The rear shield closes a servo motor's cross-shaped stator (191 across, arms 130) and carries the floating bearing. Depths run back from its face on the stator, on the axis. The stator's round end, 185 g6, enters 2 mm. M8 tie screws at (-88, 47) and every 90 degrees on have their heads at 33; an 8 mm spring pin enters 11 at (88, 47). A 6206 (62 x 16) starts at 19, takes 1.0 kN and slides against a wave washer and shim, 3.3 together. At 42 a cover with a 108 bore is held by four M5 on a 120 square; at 48 a spring plate by two M4, 84 apart. A 40 mm square power socket sits 96.5 above the axis, at x -31, depth 22, on four M4 at 32. End turns reach 22 deep. Earth lug and sensor lead need places. Coolant splash; 5,000 a year.

So many mounting faces on one wall call for a casting, and 5,000 a year pays for the die. A380 gives a 4.5 mm end wall with eight ribs. Register and bearing seat are turned in one clamping, so the bearing lines up with the stator.

The seat is H7, drawn 0.02 wide, so the ring can slide as the shaft grows, and an O-ring groove in it keeps the ring from creeping round. Its floor lies at 38.3: 19 + 16 + 3.3. The pilot for the cover has an O-ring groove too.

The socket's M4 holes would let water past its seal if they ran through the thin top wall. A rib at least 7.6 mm wide under each pair keeps them blind. The tie screws' heads are sunk in steps in the ears, and the earth lug gets a milled boss with its own M4 thread.

The part in build123d (millimetres):

```python
"""Rear shield. z runs back from its face on the stator, and y is up.

A name that ends in _AT is a distance behind the motor's mounting face, which lies 114 in front of that face.
"""

import functools
import math
from build123d import *

STOCK = 0.5  # machining stock on die castings
DRAFT_OUT, DRAFT_IN, DRAFT_PIN = 1, 2, 3  # outer walls, pockets, short cores and ribs
NOSE_R = 0.4  # the turning tool's nose, in inside corners
WALL, SIDE, FLANK = 4.5, 4, 3.5  # the shields' end walls, their sides and the lobes' flanks
HALF = 96  # half the shield's width over its ears
LOBE, EAR_R, NOTCH_R = 65.5, 10, 10  # the cross: half a lobe's width, its rounded ears, the notches for the mounting screws
SEAM_BREAK = 0.6  # chamfer on each shield where it meets the stack
TIE = (-88, 47)  # a tie screw; the four stand like a pinwheel
TIE_HOLE = 9
REGISTER_D, REGISTER_PLAY, REGISTER_DEPTH = 185, 0.03, 2.5  # the stack's round ends centre both shields, H7 on g6
PIN = (88, 47)  # a spring pin bears on the bare edge of every cross-shaped sheet and in both shields: it earths the stack and clocks the shields
PIN_D = 8
PIN_DEPTH = 13
EAR_BOSS = 7.5
FLANGE_CORNER_D = 240
RIBS, RIB_T = 8, 4
STACK_AT, SHEET, SHEETS = 36, 0.5, 156
STACK = SHEET * SHEETS  # the die gauges the strip and closes each pack to this height within 0.25, not to a count
REAR_AT = STACK_AT + STACK
REAR_L, EAR_SEAT = 42, 33
EAR_POCKET = (78.5, 39.5)  # inner corner of the step that a tie screw's head lies in
REAR_BEARING = (30, 62, 16)  # 6206
REAR_BEARING_AT, REAR_SEAT_PLAY = 133, 0.02
WAVE_H, SHIM_T = 2.8, 0.5  # the wave washer is 5.5 high when free, and bears on a steel shim
REAR_HUB_D, REAR_HUB_END, REAR_LIP_D = 72, 17, 44
REAR_SEAT_FLOOR = REAR_BEARING_AT + REAR_BEARING[2] + WAVE_H + SHIM_T - REAR_AT
CREEP_GROOVE_D, CREEP_GROOVE_W, CREEP_GROOVE_Z = 65.2, 2.65, 27  # an O-ring keeps the floating ring from creeping round
PILOT_D, PILOT_BORE, PILOT_H, PILOT_PLAY = 108, 100, 6, 0.06  # centres the cover
PILOT_GROOVE_D, PILOT_GROOVE_W, PILOT_GROOVE_FROM = 104.8, 2.65, 1.3
COVER_SCREWS, COVER_THREAD = 120, 11  # square pattern
WING_SCREWS, WING_THREAD = 84, 9
EARTH = (-22, 48)
EARTH_SEAT = 31
EARTH_THREAD = 7.5
GROMMET_R, GROMMET_ANGLE, GROMMET_HOLE = 43, 70, 8
POWER_X, POWER_AT, POWER_PAD = -31, 136, 96.5
POWER_RIB_W, POWER_RIB_DEPTH = 7.6, 9  # keep the socket's threads blind, so that no water passes its seal
POWER_BASE, POWER_SCREWS, LEAD_HOLE = 40, 32, 22  # the square flange of an M40 angled socket
POWER_THREAD, POWER_DRILL = 6.1, 7.3
PITCH = {2: 0.4, 2.5: 0.45, 3: 0.5, 4: 0.7, 5: 0.8, 8: 1.25, 12: 1.75}  # ISO metric coarse
TOP = (Align.CENTER, Align.CENTER, Align.MAX)


def tan(degrees):
    return math.tan(math.radians(degrees))


def turned(point, degrees):
    c, s = math.cos(math.radians(degrees)), math.sin(math.radians(degrees))
    return (point[0] * c - point[1] * s, point[0] * s + point[1] * c)


def pinwheel(point, count=4):
    return [turned(point, 360 * k / count) for k in range(count)]


def square(side, centre=(0, 0)):
    return [(centre[0] + x, centre[1] + y) for x, y in pinwheel((side / 2, side / 2))]


def outline(corners):
    """A face through corners (x, y) or (x, y, radius)."""
    with BuildSketch(mode=Mode.PRIVATE) as sketch:
        with BuildLine():
            Polyline(*[c[:2] for c in corners], close=True)
        make_face()
        for x, y, radius in (c for c in corners if len(c) == 3):
            fillet(sketch.vertices().sort_by_distance((x, y, 0))[0], radius)
    face = sketch.face()
    return face if face.normal_at().Z > 0 else -face


def lathed(corners):
    """The solid that a half section of corners (r, z) or (r, z, radius) sweeps about z."""
    return Solid.revolve(Plane.XZ * outline(corners), 360, Axis.Z)


def drafted(shape, start, end, angle, tip_r=0):
    """A prism of a flat shape from z = start to end, narrowing by the draft angle; tip_r rounds its far edges."""
    prism = Solid.extrude(shape.face(), (0, 0, abs(end - start)))
    prism = prism.draft(prism.faces().filter_by(Plane.XY, reverse=True), Plane.XY, angle)
    if tip_r:
        prism = prism.fillet(tip_r, prism.faces().sort_by(Axis.Z)[-1].edges())
    return Pos(0, 0, start) * (prism if end > start else prism.mirror(Plane.XY))


def post(d, start, end, angle=DRAFT_PIN):
    """A round boss or core pin, d across at z = end and wider towards start."""
    return lathed([(0, start), (d / 2 + abs(end - start) * tan(angle), start), (d / 2, end), (0, end)])


def drill_depth(d, thread):
    return thread + 3 * PITCH[d]


def tapped(d, thread, deep=None):
    """A blind tapped hole, from z = 0 downward."""
    core, deep = (d - PITCH[d]) / 2, deep or drill_depth(d, thread)
    return lathed([(0, 1), (d / 2, 1), (d / 2, -thread), (core, -thread), (core, -deep), (0, -deep - core / tan(70))])


def down(z):
    """A plane at z for features that are cut from below."""
    return Plane((0, 0, z), x_dir=(1, 0, 0), z_dir=(0, 0, -1))


def on_top(x, y, z):
    """A plane that faces up, on a piece that lies along the motor's axis."""
    return Plane((x, y, z), x_dir=(1, 0, 0), z_dir=(0, 1, 0))


def cross(inset=0.0):
    """Corners of the body's outline."""
    half, lobe = HALF - inset, LOBE - inset
    quarter = [(half, lobe, EAR_R - inset), (lobe, lobe, NOTCH_R + inset), (lobe, half, EAR_R - inset)]
    return [(*turned(c, 90 * k), c[2]) for k in range(4) for c in quarter]


def shield_room():
    """The room inside a shield at its open face: the cross, less a boss in each ear that is drilled."""
    half, lobe = HALF - SIDE, LOBE - FLANK
    near, far, bulge = PIN[1] - EAR_BOSS, PIN[1] + EAR_BOSS, PIN[0] - EAR_BOSS
    plain = [(half, lobe, EAR_R - SIDE)]
    bossed = [(half, near, 3), (bulge, near, 7), (bulge, far, 7), (half, far, 3), (half, lobe, 4)]
    tie_ear = [(y, x, r) for x, y, r in reversed(bossed)]
    quarters = [[*ear, (lobe, lobe, NOTCH_R + FLANK), *tie_ear] for ear in (bossed, plain, plain, plain)]
    return outline([(*turned(c, 90 * k), c[2]) for k, quarter in enumerate(quarters) for c in quarter])


def register_bore():
    """Half section of the register, in depths below a shield's face on the stack. It is cut in the walls' lands."""
    r = (REGISTER_D + REGISTER_PLAY) / 2
    return [(r + 0.6, -0.3), (r, 0.3), (r, REGISTER_DEPTH), (r - 5, REGISTER_DEPTH)]


def register():
    bore = register_bore()
    return lathed([(0, bore[0][1]), *bore, (0, REGISTER_DEPTH)])


def seam_break(face_z, parting_z):
    """The chamfer round a shield's face on the stack, as a frame to take off."""
    way = 1 if face_z > parting_z else -1
    inset = (abs(face_z - parting_z) - SEAM_BREAK) * tan(DRAFT_OUT)
    start = face_z - way * (SEAM_BREAK + 0.5)
    frame = Pos(0, 0, start + way * 1.5) * Solid.make_box(200, 200, 3, Plane((-100, -100, -1.5)))
    return frame - drafted(outline(cross(inset - 0.5)), start, start + way * 3, 45)


def pin_hole():
    r = PIN_D / 2
    return lathed([(0, 1), (r + 0.4, 1), (r + 0.4, 0), (r, -0.4), (r, -PIN_DEPTH), (0, -PIN_DEPTH - r / tan(70))])


@functools.cache
def rear_shield_casting():
    web, back, boss_end = REAR_L - WALL, REAR_L + STOCK, REAR_L - drill_depth(5, COVER_THREAD) - 3
    seat, hub, top = REAR_BEARING[1] / 2 - STOCK, REAR_HUB_D / 2, REAR_L + PILOT_H + STOCK
    with BuildPart() as casting:
        add(drafted(outline(cross()), EAR_SEAT, -STOCK, DRAFT_OUT))
        add(drafted(outline(cross()), EAR_SEAT, back, DRAFT_OUT))
        # The pad for the power socket
        pad = outline([(POWER_X + side * (POWER_BASE / 2 + 1), y) for side, y in ((-1, HALF - 3), (1, HALF - 3), (1, POWER_PAD + STOCK + 0.3), (-1, POWER_PAD + STOCK + 0.3))])
        add(drafted(pad, EAR_SEAT, POWER_AT - REAR_AT - POWER_BASE / 2, DRAFT_OUT))
        add(drafted(pad, EAR_SEAT, back, DRAFT_OUT))
        # Room for the end turns and leads
        add(drafted(shield_room(), -STOCK, web, DRAFT_IN, 1.2), mode=Mode.SUBTRACT)
        # A rib under each pair of the socket's screws
        side, low = POWER_RIB_W / 2, POWER_PAD - POWER_RIB_DEPTH
        rib = drafted(outline([(-side, low, 1.5), (side, low, 1.5), (side, HALF - 2.5), (-side, HALF - 2.5)]), 1, web + 1, -DRAFT_OUT)
        with Locations(*[(POWER_X + x, 0) for x in (-POWER_SCREWS / 2, POWER_SCREWS / 2)]):
            add(rib)
        # A step in every second ear sinks the tie screw's head
        x, y = EAR_POCKET
        with PolarLocations(0, 4):
            add(drafted(outline([(-x + 4.5, y - 4.5, 10), (-x + 4.5, LOBE - 2), (-HALF + 2, LOBE - 2, 7), (-HALF + 2, y - 4.5)]), web + 1, EAR_SEAT - WALL, DRAFT_PIN))
            add(drafted(outline([(-x + 0.5, y - 0.5, 9), (-x + 0.5, LOBE + 8), (-HALF - 5, LOBE + 8), (-HALF - 5, y - 0.5)]), back, EAR_SEAT, DRAFT_PIN), mode=Mode.SUBTRACT)
        # Bearing hub, ribs and screw bosses
        add(lathed([(0, web + 1), (hub + 3, web + 1), (hub + 3, web), (hub + 0.7, web, 1.5), (hub, REAR_HUB_END, 1), (0, REAR_HUB_END)]))
        with PolarLocations(0, RIBS):
            add(drafted(outline([(hub - 2, -RIB_T / 2), (HALF - 2, -RIB_T / 2), (HALF - 2, RIB_T / 2), (hub - 2, RIB_T / 2)]), web + 1, EAR_SEAT - 1, DRAFT_PIN))
        with Locations(*square(COVER_SCREWS)):
            add(post(10.5, web + 1, boss_end))
        near, far = COVER_SCREWS / math.sqrt(2), REGISTER_D / 2 + 2
        with PolarLocations(0, 4, 45):
            add(drafted(outline([(near, -4), (far, -4), (far, 4), (near, 4)]), web + 1, boss_end + 1, DRAFT_PIN))
        with Locations(*pinwheel((WING_SCREWS / 2, 0), 2)):
            add(post(8, web + 1, EAR_SEAT + 1))
        with Locations(EARTH):
            add(post(10, web + 1, EARTH_SEAT - STOCK))
        # The cover's pilot, and in it two posts for the encoder's spring plate
        add(post(PILOT_D + 2 * STOCK, REAR_L, top))
        add(lathed([(0, top), (PILOT_BORE / 2, top), (PILOT_BORE / 2 - 0.35, REAR_L, 0.8), (0, REAR_L)]), mode=Mode.SUBTRACT)
        with Locations(*pinwheel((WING_SCREWS / 2, 0), 2)):
            add(post(8, web + 1, top))
        # Cored: the bearing bore, the tie screws' holes, and the pin's boss from both ends
        add(lathed([(0, REAR_HUB_END - 1), (seat, REAR_HUB_END - 1), (seat - 0.6, REAR_SEAT_FLOOR - STOCK, 1), (REAR_LIP_D / 2, REAR_SEAT_FLOOR - STOCK), (REAR_LIP_D / 2 - 0.4, REAR_L + 1), (0, REAR_L + 1)]), mode=Mode.SUBTRACT)
        with Locations(*pinwheel(TIE)):
            add(post(TIE_HOLE - 3, -1, EAR_SEAT + 1, DRAFT_IN), mode=Mode.SUBTRACT)
        with Locations(PIN):
            add(post(4.8, -1, 18), mode=Mode.SUBTRACT)
            add(post(5.5, back + 1, 23), mode=Mode.SUBTRACT)
        # Leads for the threads along the axis
        with Locations(*square(COVER_SCREWS)):
            add(post(2.8, back + 1, REAR_L - 9), mode=Mode.SUBTRACT)
        with Locations(*pinwheel((WING_SCREWS / 2, 0), 2)):
            add(post(2.5, top + 1, REAR_L - 1, DRAFT_IN), mode=Mode.SUBTRACT)
        with Locations(EARTH):
            add(post(2.5, EARTH_SEAT - 1, web + 1, DRAFT_IN), mode=Mode.SUBTRACT)
    return casting.part


def rear_bore():
    """Half section of the floating bearing's seat."""
    seat = (REAR_BEARING[1] + REAR_SEAT_PLAY) / 2
    return [(seat + 0.6, REAR_HUB_END), (seat, REAR_HUB_END + 1), (seat, REAR_SEAT_FLOOR, NOSE_R / 2), (REAR_LIP_D / 2 - 1, REAR_SEAT_FLOOR)]


def pilot_profile():
    r, top = (PILOT_D - PILOT_PLAY) / 2, REAR_L + PILOT_H
    return [(WING_SCREWS / 2 - 7, top), (r - 0.4, top), (r, top - 0.8), (r, REAR_L, NOSE_R), (FLANGE_CORNER_D / 2 - 2, REAR_L)]


def ring(bore, outside, start, end):
    return lathed([(bore / 2, start), (outside / 2, start), (outside / 2, end), (bore / 2, end)])


pad = on_top(POWER_X, POWER_PAD, POWER_AT - REAR_AT)
with BuildPart() as shield:
    add(rear_shield_casting())
    # Turned: the face on the stack, register and bearing seat in one clamping, then the pilot with its O-ring groove
    split(bisect_by=Plane.XY, keep=Keep.TOP)
    add(register(), mode=Mode.SUBTRACT)
    add(lathed([(0, REAR_HUB_END - 1), (rear_bore()[0][0], REAR_HUB_END - 1), *rear_bore(), (0, REAR_SEAT_FLOOR)]), mode=Mode.SUBTRACT)
    add(ring(REAR_LIP_D, CREEP_GROOVE_D, CREEP_GROOVE_Z - CREEP_GROOVE_W / 2, CREEP_GROOVE_Z + CREEP_GROOVE_W / 2), mode=Mode.SUBTRACT)
    face = pilot_profile()
    add(lathed([*face, (face[-1][0], face[0][1] + 2), (face[0][0], face[0][1] + 2)]), mode=Mode.SUBTRACT)
    groove = REAR_L + PILOT_GROOVE_FROM
    add(ring(PILOT_GROOVE_D, PILOT_D + 2, groove, groove + PILOT_GROOVE_W), mode=Mode.SUBTRACT)
    # Milled from the stack's side
    add(seam_break(0, EAR_SEAT), mode=Mode.SUBTRACT)
    with Locations(*pinwheel(TIE)):
        add(post(TIE_HOLE, -1, EAR_SEAT + 1, 0), mode=Mode.SUBTRACT)
    with Locations(PIN):
        add(down(0) * pin_hole(), mode=Mode.SUBTRACT)
    with Locations(EARTH):
        add(post(14, EARTH_SEAT - 1, EARTH_SEAT, 0), mode=Mode.SUBTRACT)
        add(down(EARTH_SEAT) * tapped(4, EARTH_THREAD), mode=Mode.SUBTRACT)
    # Drilled from the back
    with Locations(*[(x, y, REAR_L) for x, y in square(COVER_SCREWS)]):
        add(tapped(5, COVER_THREAD), mode=Mode.SUBTRACT)
    with Locations(*[(x, y, REAR_L + PILOT_H) for x, y in pinwheel((WING_SCREWS / 2, 0), 2)]):
        add(tapped(4, WING_THREAD), mode=Mode.SUBTRACT)
    with Locations(turned((GROMMET_R, 0), GROMMET_ANGLE)):
        add(post(GROMMET_HOLE, REAR_L - WALL - 1, REAR_L + 1, 0), mode=Mode.SUBTRACT)
    # Milled from the top: the socket's pad, the way for the leads and four threads
    split(bisect_by=pad, keep=Keep.BOTTOM)
    with Locations(pad):
        Cylinder(LEAD_HOLE / 2, 12, align=TOP, mode=Mode.SUBTRACT)
        with Locations(*square(POWER_SCREWS)):
            add(tapped(4, POWER_THREAD, POWER_DRILL), mode=Mode.SUBTRACT)

result = shield.part
```
